- Front end of a NEMA 23 stepper motor: bolts it to the machine and holds the front bearing. All depths run back from the flange face.
- Machine side: pilot 38.1 mm, 1.6 mm high; four 5.1 mm holes on a 47.14 mm square, M5 cap heads behind.
- Shaft 6.35 mm, stepping up to 8 mm at depth 0.6.
- Bearing 8 x 22 x 7 mm from depth 1.5, inner ring 12.5 mm outside. It must stay put both ways, and a tool must reach its inner ring from the front.
- Stator face at depth 12.5, 56 mm square, honed bore 32 H6. Its winding insulator is an octagonal ring, 36.3 mm across flats inside and 48.5 mm outside, that comes forward to depth 5.5. On 2.2 mm posts at four of its corners, (±23.9, 9.9) and (±9.9, 23.9), 1.3 mm pegs reach depth 4.3.
- Four M3 tie screws at (±23.5, ±15.6), heads 5.5 x 2 mm, below the flange face.
- Radial load at the bearing: 110 N.
- 12,000 a year.

The bell has to place the bearing on the stator's axis to a few hundredths of a millimetre, which a casting alone can't do. So I die-cast it in A380 with every hole cored, leave 0.4 mm on the working faces, and turn it from both sides. The 31.98 mm spigot, 1 mm long, and the 22 H7 seat are cut in one chucking.

The bearing lies between a shoulder and a groove for a 22 x 1 circlip. The shoulder is relieved to 18 mm, so it touches the outer ring only. The shaft opening is 9 mm across, with four notches out to 11.4 mm where a press tool can bear on the inner ring.

The flange is 4.4 mm thick. Behind it the body is fluted at 4.5 mm radius about the mounting holes, which clears an 8.5 mm M5 head. The tie screws sit in notches 3 mm deep, leaving their heads 1 mm below the face.

CAD program (CadQuery, mm):

```python
"""Front bell."""

import math
import cadquery as cq

FRAME = 56.4  # across the flats of the casting, at its parting line
STOCK = 0.4  # left on cast faces that are machined
DRAFT = 1  # outside walls
CORE_DRAFT = 2  # inside walls
ROOT_R = 0.8  # at the floors of cored pockets
LEAD_IN = 0.3  # chamfer on the bearing seat, spigot and pilot
MOUNT_PITCH, MOUNT_D = 47.14, 5.1
PILOT_D, PILOT_H = 38.1, 1.6
FLANGE_T, FLANGE_R, FLANGE_EDGE_R = 4.4, 4.5, 1
RELIEF_D, RELIEF_DEPTH = 41.2, 0.4  # groove round the pilot
RECESS_IN, RECESS_OUT, RECESS_ANGLE, RECESS_R, RECESS_DEPTH = 10.8, 16, 74, 1.8, 0.6  # four arcs in the pilot
RECESS_EDGE_R = 0.4
OPENING_D, OPENING_NOTCH_D, OPENING_NOTCH_W = 9, 11.4, 4.4  # the notches let a press tool bear on the inner ring
TIE_X, TIE_Y = 23.5, 15.6
TIE_NOTCH_W, TIE_NOTCH_DEPTH, TIE_NOTCH_R = 7, 3, 1.2
M3_CLEAR = 3.4
BELL_L = 12.5
STACK, STACK_FLAT = 56, 17  # across the flats; half a flat's width
FLUTE_TOP, FLUTE_R = 26.3, 4.5  # the corner flutes lie about the mounting holes, and clear an M5 cap screw's head or an M4 washer
FLUTE = MOUNT_PITCH / 2 - FLUTE_R
BORE_D = 32
BEARING_D = 22
BEARING_W = 7
FRONT_BEARING_Z = 1.5
SHOULDER_D, SHOULDER_H = 18, 0.5  # the seat bears on the outer ring only
CIRCLIP_GROOVE_D = 23
CIRCLIP_GROOVE_W = 1.1
SPIGOT_D, SPIGOT_L = BORE_D - 0.02, 1  # g6: centres the bell in the stator's honed bore
ROOM_FLAT, ROOM_CORNER, ROOM_TIE = 25.5, 26.5, 24.8  # axis to the walls: flats, corners, and beside the tie screws
BELL_FLOOR_Z, TIE_BOSS_D, TIE_BOSS_Z = 2.8, 10, 4.8
MOUNT_HOLES = [(sx * MOUNT_PITCH / 2, sy * MOUNT_PITCH / 2) for sx in (1, -1) for sy in (1, -1)]
TIE_HOLES = [(sx * TIE_X, sy * TIE_Y) for sx in (1, -1) for sy in (1, -1)]


def polar(radius, angle):
    return radius * math.cos(math.radians(angle)), radius * math.sin(math.radians(angle))


def turned(points, angle):
    """Corners (x, y) or (x, y, radius), turned about the axis."""
    c, s = polar(1, angle)
    return [(x * c - y * s, x * s + y * c, *rest) for x, y, *rest in points]


def around(points, count):
    return [p for k in range(count) for p in turned(points, 360 * k / count)]


def both_sides(points):
    """Corners above the x axis, led in by their mirror image."""
    return [(x, -y, *rest) for x, y, *rest in reversed(points)] + points


def slope(height, angle):
    return height * math.tan(math.radians(angle))


def outline(points):
    """A wire through corners (x, y, radius), given anticlockwise."""
    wire = cq.Wire.makePolygon([cq.Vector(x, y, 0) for x, y, _ in points], close=True)
    for radius in sorted({p[2] for p in points}):
        spots = [p[:2] for p in points if p[2] == radius]
        corners = [v for v in wire.Vertices() if any(math.dist(s, (v.X, v.Y)) < 1e-4 for s in spots)]
        wire = wire.fillet2D(radius, corners)
    return wire


def drafted(wire, start, end, angle, floor_r=0):
    """The outline at z = start, drawn to z = end and narrowing on its way; floor_r rounds the far edges."""
    body = cq.Workplane("XY").add(wire).toPending().extrude(end - start, taper=angle)
    if floor_r:
        body = body.faces(">Z" if end > start else "<Z").edges().fillet(floor_r)
    return body.translate((0, 0, start))


def arc_outline(arcs, z, inset=0.0):
    """A wire of arcs (centre's distance, centre's direction, radius, from angle, to angle), joined by lines and set in."""
    path, last = cq.Workplane("XY", origin=(0, 0, z)), None
    for distance, direction, radius, a, b in arcs:
        x, y = polar(distance, direction)
        r = radius - inset if b > a else radius + inset
        first, middle, end = [(x + dx, y + dy) for dx, dy in (polar(r, a), polar(r, (a + b) / 2), polar(r, b))]
        if last is None:
            path = path.moveTo(*first)
        elif math.dist(last, first) > 1e-6:
            path = path.lineTo(*first)
        path, last = path.threePointArc(middle, end), end
    return path.close().val()


def drafted_arcs(arcs, start, end, angle, floor_r=0):
    """The outline of arcs at z = start, drawn up to z = end and narrowing on its way; floor_r rounds the far edges."""
    sections = [arc_outline(arcs, start), arc_outline(arcs, end, slope(end - start, angle))]
    body = cq.Workplane(obj=cq.Solid.makeLoft(sections, True))
    if floor_r:
        body = body.faces(">Z").edges().fillet(floor_r)
    return body


def revolved(points):
    """A ring or shaft from its half section, as corners (diameter, z)."""
    return cq.Workplane("XZ").polyline([(d / 2, z) for d, z in points]).close().revolve(360, (0, 0), (0, 1))


def cone(d, start, end, angle):
    """A round of diameter d at z = start that narrows toward z = end."""
    return revolved([(0, start), (d, start), (d - 2 * slope(abs(end - start), angle), end), (0, end)])


def placed(body, points):
    """Copies of the body at the points."""
    return cq.Workplane("XY").pushPoints(points).eachpoint(lambda loc: body.val().moved(loc))


def stack_corners(grow=0.0):
    """Flats, corner facets and flutes of the stator's outside."""
    half, flat, top = STACK / 2 + grow, STACK_FLAT + grow / 2, FLUTE_TOP + grow / 2
    return around([(half, flat, 1), (top, FLUTE, 0.6), (FLUTE, FLUTE, FLUTE_R), (FLUTE, top, 0.6), (flat, half, 1)], 4)


def room_corners():
    """The room for the end turns, which steps in beside the tie screws."""
    corner, tie = ROOM_CORNER * math.sqrt(2), ROOM_TIE * math.sqrt(2)
    quarter = [(ROOM_FLAT, 11.6, 1.2), (tie - 12.2, 12.2, 1.2), (20, tie - 20, 1.2), (19.4, corner - 19.4, 1.2), (corner - ROOM_FLAT, ROOM_FLAT, 1.5)]
    half = both_sides(quarter)
    return half + turned(half, 180)


def ring_piece(inner, outer, angle, corner_r):
    """The arcs of a piece of a ring, centred on +y."""
    half = angle / 2
    near, far = inner + corner_r, outer - corner_r
    a = 90 - half + math.degrees(math.asin(corner_r / near))
    b = 90 - half + math.degrees(math.asin(corner_r / far))
    return [
        (near, a, corner_r, a - 180, -half),
        (far, b, corner_r, -half, b),
        (0, 0, outer, b, 180 - b),
        (far, 180 - b, corner_r, 180 - b, 180 + half),
        (near, 180 - a, corner_r, 180 + half, 360 - a),
        (0, 0, inner, 180 - a, a),
    ]


def tie_notch():
    """The sunk seat of a tie screw, open to the side."""
    half, mouth = TIE_NOTCH_W / 2 + 0.1, FRAME / 2 + 0.05
    wire = (
        cq.Workplane("XY")
        .moveTo(TIE_X, half)
        .threePointArc((TIE_X - half, 0), (TIE_X, -half))
        .lineTo(mouth, -half)
        .lineTo(mouth, -TIE_NOTCH_W)
        .lineTo(mouth + 2 * TIE_NOTCH_W, -TIE_NOTCH_W)
        .lineTo(mouth + 2 * TIE_NOTCH_W, TIE_NOTCH_W)
        .lineTo(mouth, TIE_NOTCH_W)
        .lineTo(mouth, half)
        .close()
        .val()
    )
    corners = [v for v in wire.Vertices() if math.dist((v.X, abs(v.Y)), (mouth, half)) < 1e-3]
    return drafted(wire.fillet2D(TIE_NOTCH_R, corners), -STOCK, TIE_NOTCH_DEPTH, CORE_DRAFT)


def tie_pin():
    """The cored hole of a tie screw."""
    return cone(M3_CLEAR + 2 * slope(BELL_L + STOCK - TIE_NOTCH_DEPTH, 1.5), TIE_NOTCH_DEPTH, BELL_L + STOCK, 1.5)


def shaft_opening():
    """A round hole with four notches."""
    r, half = 0.4, OPENING_NOTCH_W / 2
    near, far = OPENING_D / 2 + r, OPENING_NOTCH_D / 2 - r
    a = math.degrees(math.asin((half + r) / near))
    b = math.degrees(math.asin((half - r) / far))
    notch = [
        (near, -a, r, 180 - a, 90),
        (far, -b, r, -90, -b),
        (0, 0, OPENING_NOTCH_D / 2, -b, b),
        (far, b, r, b, 90),
        (near, a, r, -90, a - 180),
        (0, 0, OPENING_D / 2, a, 90 - a),
    ]
    arcs = [
        (distance, direction + turn, radius, start + turn, end + turn)
        for turn in (0, 90, 180, 270)
        for distance, direction, radius, start, end in notch
    ]
    return drafted_arcs(arcs, -PILOT_H, FRONT_BEARING_Z - SHOULDER_H, 3)


def bell_room():
    """The cored room between wall and bearing boss."""
    face, boss_end = BELL_L + STOCK, BELL_L + SPIGOT_L
    boss = SPIGOT_D + 2 * STOCK + 2 * slope(boss_end - BELL_FLOOR_Z - ROOT_R, CORE_DRAFT)
    return (
        drafted(outline(room_corners()), face, BELL_FLOOR_Z, CORE_DRAFT, ROOT_R)
        .cut(revolved([(0, BELL_FLOOR_Z), (boss + 2 * ROOT_R, BELL_FLOOR_Z), (boss, BELL_FLOOR_Z + ROOT_R), (SPIGOT_D + 2 * STOCK, boss_end), (0, boss_end)]))
        .cut(placed(cone(TIE_BOSS_D + 0.2, BELL_FLOOR_Z - 1, TIE_BOSS_Z, 6), TIE_HOLES))
    )


def bell_bore():
    """The bearing seat as it is cored."""
    mouth, floor = BELL_L + SPIGOT_L, FRONT_BEARING_Z + STOCK
    d = BEARING_D - 0.6
    return revolved([(0, mouth), (d, mouth), (d - 2 * slope(mouth - floor, 1.5), floor), (SHOULDER_D + 0.2, floor),
                     (SHOULDER_D - 0.2, FRONT_BEARING_Z - SHOULDER_H), (0, FRONT_BEARING_Z - SHOULDER_H)])


def front_bell_casting():
    face, pilot = BELL_L + STOCK, PILOT_D + 0.6
    bell = (
        drafted(outline(around([(FRAME / 2, FRAME / 2, FLANGE_R)], 4)), FLANGE_T, -STOCK, DRAFT, FLANGE_EDGE_R)
        .union(drafted(outline(stack_corners((FRAME - STACK) / 2)), FLANGE_T, face, DRAFT))
        .union(cone(SPIGOT_D + 2 * STOCK + 2 * slope(SPIGOT_L - STOCK, CORE_DRAFT), face, BELL_L + SPIGOT_L, CORE_DRAFT))
        .cut(cone(RELIEF_D + 0.2, -STOCK, RELIEF_DEPTH, 10))
        .union(cone(pilot + 0.1, RELIEF_DEPTH, -PILOT_H, CORE_DRAFT))
    )
    recess = drafted_arcs(ring_piece(RECESS_IN, RECESS_OUT, RECESS_ANGLE, RECESS_R), -PILOT_H, RECESS_DEPTH - PILOT_H, 25, RECESS_EDGE_R)
    for angle in (0, 90, 180, 270):
        bell = bell.cut(recess.rotate((0, 0, 0), (0, 0, 1), angle))
    rims = bell.faces("<Z").val().innerWires()
    bell = bell.newObject([edge for rim in rims for edge in rim.Edges()]).fillet(RECESS_EDGE_R)
    notch = tie_notch()
    for y in (TIE_Y, -TIE_Y):
        for turn in (0, 180):
            bell = bell.cut(notch.rotate((0, 0, 0), (0, 0, 1), turn).translate((0, y, 0)))
    return (
        bell.cut(placed(cone(MOUNT_D + 2 * slope(FLANGE_T + STOCK, 1.5), -STOCK, FLANGE_T, 1.5), MOUNT_HOLES))
        .cut(placed(tie_pin(), TIE_HOLES))
        .cut(bell_room())
        .cut(bell_bore())
        .cut(shaft_opening())
    )


def spigot_cut(face, way):
    """What the lathe takes off the stack's seat and off the spigot, which stands toward way."""
    tip = face + way * SPIGOT_L
    return revolved([(90, face), (SPIGOT_D, face), (SPIGOT_D, tip - way * LEAD_IN), (SPIGOT_D - 2 * LEAD_IN, tip), (0, tip), (0, tip + way), (90, tip + way)])


tip, groove = BELL_L + SPIGOT_L, FRONT_BEARING_Z + BEARING_W
bell = front_bell_casting().cut(spigot_cut(BELL_L, 1))
# bearing seat 22 H7, with the groove for the circlip
bell = bell.cut(revolved([(0, tip), (BEARING_D + 2 * LEAD_IN, tip), (BEARING_D, tip - LEAD_IN), (BEARING_D, groove + CIRCLIP_GROOVE_W), (CIRCLIP_GROOVE_D, groove + CIRCLIP_GROOVE_W),
                          (CIRCLIP_GROOVE_D, groove), (BEARING_D, groove), (BEARING_D, FRONT_BEARING_Z), (0, FRONT_BEARING_Z)]))
# NEMA 23 face and pilot
bell = bell.cut(revolved([(90, 0), (PILOT_D, 0), (PILOT_D, LEAD_IN - PILOT_H), (PILOT_D - 2 * LEAD_IN, -PILOT_H), (90, -PILOT_H)]))

result = bell
```
